Behind the tilting front panel of a parts washer sit a thermostat and two rocker switches with live 230 V terminals. They need a cover against fingers and drips.

Datum: the panel's inner face, midway between two M4 studs that stand 148 mm apart, one above the other. Each stud is 10 mm long, with a foot 5.5 mm across and 1 mm high.
- Thermostat: centre 36 mm up, 57 mm deep; its clip at the panel is 78 x 36 mm.
- Switches: 26 mm either side, 36 mm down, each 22 x 30 mm and 25 mm deep with tabs.
- Two cables enter from behind, through an M20 and an M16 gland.

An air regulator begins 62 mm to one side. The panel swings about an axis 129 mm below the datum and 9 mm behind the inner face; the cabinet's floor is 102 mm above the datum. The cover must resist fire. We'll order 3,000 a year.

A deep cup without seams keeps drips and fingers out, and 3,000 a year pays for its mould. ABS V0 is flame retardant and insulates. The walls are 2 mm.

The mouth is 88 x 128 mm outside, which leaves 2.4 mm beside the thermostat's clip, and 2.2 mm at its upper corners, where the cup is rounded. The cup is 90 mm deep. Behind the thermostat that leaves 31 mm for gland nuts and wires.

Its sides have 4 degrees of draft, so that the deep core lets go. The draft also draws in the rear edge, which swings on a radius of about 202 mm. The cabinet's floor is 231 mm above the axis.

Holes of 20.2 and 16.2 mm for the glands go through the back. All holes lie along the mould's opening direction, so a two-plate tool needs no slides.

Two ears take the studs. A pocket 7 mm wide and 1.2 mm deep in each clears the stud's foot, so the rim lies flat on the panel.

The model, in CadQuery:

```python
"""Control cover. It keeps fingers and drips from the terminals of thermostat and switches. Origin: the middle of its mouth, on the door; z points into the machine."""

import cadquery as cq

CLEAR = {3: 3.4, 4: 4.5, 5: 5.5, 6: 6.6, 8: 9, 10: 11, 12: 13.5}  # holes for screws
GLAND_HOLE, DOOR_GLAND_HOLE = 16.2, 20.2  # M16 x 1.5 and M20 x 1.5, EN 62444
CONTROL_COVER = (88, 128, 90)
CONTROL_WALL = 2
CONTROL_R = 12
CONTROL_DRAFT = 4
CONTROL_RIM, CONTROL_EAR, CONTROL_STUDS = 3, 20, 148
CONTROL_GLANDS = ((-18, -4, DOOR_GLAND_HOLE), (11, 5, GLAND_HOLE))  # place and hole, for the door cable and the probe's lead
CONTROL_PAD, CONTROL_POCKET, CONTROL_STEP = 13, 7, 1.2  # each ear steps over its stud's flange
SIDES = (-1, 1)


def control_form(less):
    """The control cover's cup, set in from its outside."""
    width, height, depth = CONTROL_COVER
    outline = (
        cq.Sketch()
        .rect(width - 2 * less, height - 2 * less)
        .vertices()
        .fillet(CONTROL_R - less)
    )
    return (
        cq.Workplane("XY")
        .placeSketch(outline)
        .extrude(depth - less, taper=CONTROL_DRAFT)
        .faces(">Z")
        .edges()
        .fillet(2 * CONTROL_WALL - less)
    )


width, height, depth = CONTROL_COVER
studs = [(0, s * CONTROL_STUDS / 2) for s in SIDES]

ears = cq.Workplane("XY").slot2D(CONTROL_STUDS + CONTROL_EAR, CONTROL_EAR, 90).extrude(CONTROL_WALL)
pads = cq.Workplane("XY").pushPoints(studs).circle(CONTROL_PAD / 2).extrude(CONTROL_STEP + CONTROL_WALL)
pockets = cq.Workplane("XY").pushPoints(studs).circle(CONTROL_POCKET / 2).extrude(CONTROL_STEP)
stud_holes = cq.Workplane("XY").pushPoints(studs).circle(CLEAR[4] / 2).extrude(CONTROL_STEP + CONTROL_WALL)

cover = (
    cq.Workplane("XY")
    .box(width + 2 * CONTROL_RIM, height + 2 * CONTROL_RIM, CONTROL_WALL, centered=(True, True, False))
    .edges("|Z")
    .fillet(CONTROL_R + CONTROL_RIM)
    .union(ears)
    .union(control_form(0))
    .cut(control_form(CONTROL_WALL))
    .union(pads)
    .cut(pockets)
    .cut(stud_holes)
)

rim = cover.faces(cq.selectors.NearestToPointSelector((0, 0, CONTROL_WALL))).val()
cover = cover.newObject([e for w in rim.innerWires() for e in w.Edges()]).fillet(CONTROL_WALL / 2)

for x, y, d in CONTROL_GLANDS:
    cover = cover.cut(cq.Workplane("XY", origin=(x, y, depth)).circle(d / 2).extrude(-2 * CONTROL_WALL))

result = cover
```
